Six of these fix the arms of a drone to its hub, so 600 are needed a year. Each holds a 40 mm carbon tube midway between two plates that are 48 mm apart. With x = 0 lying 0.5 mm outside the plates' edge and x outward along the tube, both plates have 4.5 mm holes at x = −57 and −7, 23 mm to either side of the axis; the tube's inner end lies at x = −52, and its leads carry on inward. The tube comes cross-drilled for blind rivets: 3.3 mm, level through both its sides at x = 20. The rotor pushes up with 180 N at x = 635. The tube must neither turn nor slide, and the place is open to spray.

About the middle of the plate screws the rotor's moment is 180 N × 667 mm = 120 N m. Taken by the two plates 48 mm apart, that is 2.5 kN on each, or some 630 N for each of four M4 screws. 6061-T6, milled from solid and anodised, carries that easily and needs no tooling.

The block is 64 × 56 × 48 mm, tapped on both faces. A collar of 45 mm runs 38 mm further out, so the 40.05 mm bore holds the tube over 90 mm. Behind the tube the bore drops to 34 mm: a stop for the tube and a way for the leads.

Two M4 screws in a rib under the collar close a 1.5 mm slit. The slit runs the whole length, so the collar can close right up to the block. Cross holes of 3.3 mm take blind rivets that stop the tube turning. Side windows of 32 × 28 mm save mass between the screws.

The model, in build123d:

```python
"""Root block."""

import math
from build123d import *

TUBE_D = 40
TUBE_SEAT = 40.05
CABLE_BORE = 34
RIVET_HOLE = 3.3
PITCH = {2.5: 0.45, 3: 0.5, 4: 0.7, 5: 0.8, 6: 1}  # ISO metric coarse
CORE = {2.5: 2.05, 3: 2.5, 4: 3.3, 5: 4.2}
CLEAR = {2.5: 2.9, 3: 3.4, 4: 4.5, 5: 5.5, 6: 6.4}
COVE_R = 6.5
LEAD_IN = 0.5
TAP_DEPTH = 11
HUB_GAP = 48
BLOCK_L, BLOCK_W, BLOCK_SEAT = 64, 56, 52
BLOCK_SCREWS = [(x, y) for x in (-57, -7) for y in (-23, 23)]
WINDOW_L, WINDOW_H = 32, 28
SNOUT_L, SNOUT_SCREWS, SNOUT_RIVET = 38, (12, 29), 20
COLLAR_D = 45
RIB_W, LUG_Z, CLAMP_Z, SLIT_W = 20, -31.5, -26.5, 1.5
SPOTFACE_D, SPOTFACE = 7.5, 2.5
MOUNT_W = 54
UP, DOWN = (Align.CENTER, Align.CENTER, Align.MIN), (Align.CENTER, Align.CENTER, Align.MAX)
X, Y, Z = Vector(1, 0, 0), Vector(0, 1, 0), Vector(0, 0, 1)


def facing(point, normal):
    """A place on a face, with z pointing out of it."""
    return Plane(origin=point, z_dir=normal).location


def bore(d, depth):
    Cylinder(d / 2, depth, align=DOWN, mode=Mode.SUBTRACT)


def lead_in(d, size=LEAD_IN):
    Cone(d / 2, d / 2 + size, size, align=DOWN, mode=Mode.SUBTRACT)


def tapped(d, depth):
    """A blind thread, with its core hole three pitches deeper."""
    bore(d, depth)
    bore(CORE[d], depth + 3 * PITCH[d])


def clamp_holes(points, width):
    """Across a slit lug, from +y: a spot face, a clearance hole in the near ear and M4 in the far one."""
    with Locations(*[facing((x, width / 2, z), Y) for x, z in points]):
        bore(4, width)
        bore(CLEAR[4], width / 2)
        Cylinder(SPOTFACE_D / 2, 2 * SPOTFACE, mode=Mode.SUBTRACT)
        Cylinder(SPOTFACE_D / 2, TUBE_D, align=UP, mode=Mode.SUBTRACT)


def rivet_holes(places):
    """Across a collar or tube that lies along x."""
    with Locations(*[facing((x, MOUNT_W / 2, 0), Y) for x in places]):
        bore(RIVET_HOLE, MOUNT_W)


def collar_section(d, ribs):
    """A round collar with ribs (width, height reached), blended in."""
    with BuildSketch(Plane.YZ) as section:
        Circle(d / 2)
        for width, reach in ribs:
            with Locations((0, reach / 2)):
                Rectangle(width, abs(reach))
        fillet([v for v in section.vertices() if abs(math.hypot(v.X, v.Y) - d / 2) < 1e-4 and abs(v.Y) > 1], COVE_R)
    return section.sketch


def slit(x0, x1, top):
    with Locations(((x0 + x1) / 2, 0, top)):
        Box(x1 - x0 + 2, SLIT_W, TUBE_D, align=DOWN, mode=Mode.SUBTRACT)


with BuildPart() as block:
    with Locations((-BLOCK_L / 2, 0, 0)):
        Box(BLOCK_L, BLOCK_W, HUB_GAP)
    fillet(block.edges().filter_by(Axis.X), 1)
    extrude(collar_section(COLLAR_D, [(RIB_W, LUG_Z)]), amount=SNOUT_L)
    with Locations(facing(X * SNOUT_L, X)):
        bore(TUBE_SEAT, SNOUT_L + BLOCK_SEAT)
        bore(CABLE_BORE, SNOUT_L + BLOCK_L)
        lead_in(TUBE_SEAT)
    with BuildSketch(Plane.XZ):
        with Locations((-BLOCK_L / 2, 0)):
            RectangleRounded(WINDOW_L, WINDOW_H, COVE_R)
    extrude(amount=BLOCK_W, both=True, mode=Mode.SUBTRACT)
    with Locations(*[facing((x, y, side * HUB_GAP / 2), Z * side) for x, y in BLOCK_SCREWS for side in (-1, 1)]):
        tapped(4, TAP_DEPTH)
    clamp_holes([(x, CLAMP_Z) for x in SNOUT_SCREWS], RIB_W)
    rivet_holes([SNOUT_RIVET])
    slit(-BLOCK_L, SNOUT_L, 0)

result = block.part
```
